Ten magnets are bonded round the rotor of a servo motor, and this part must hold them, or any chip of them, if the adhesive lets go. The magnets form a cylinder 35.6 mm across on a core 30 mm long, with narrow gaps between them, and turn in a stator bore of 37 mm, where at least 0.3 mm must stay free all round. At 4,500 r/min each 9 g magnet pulls outward with 31 N (0.009 kg x 471² x 0.0157 m); the stator's field pulses through the part, the winding close by runs at an estimated 93 °C, and 30,000 rotors are built a year.

Whatever lies over the magnets widens the magnetic gap, so the wrap should be as thin as its load allows. It must not conduct either, since the pulsing field would drive currents in a metal sleeve and heat it. I therefore wind glass tape with epoxy straight onto the magnets and cure it there, which also bridges the gaps between them.

The tube is 35.65 mm inside, which leaves a thin film of adhesive over the magnets, and 36.1 mm outside. Its wall is then 0.225 mm, and 0.45 mm stays free to the stator.

If all ten bonds failed at top speed, the hoop would carry 10 x 31 / 2π = 49 N over 0.225 x 30 = 6.75 mm², or 7.3 MPa, which is little for wound glass. It runs the full 30 mm of the core, so it covers the magnets over their whole length.

The part in CadQuery (millimetres):

```python
"""Wrap."""

import cadquery as cq

STACK = 30
MAGNET_D = 35.6
WRAP_D = 36.1
BOND = 0.05

result = (
    cq.Workplane("XY")
    .circle(WRAP_D / 2)
    .circle((MAGNET_D + BOND) / 2)
    .extrude(STACK)
)
```
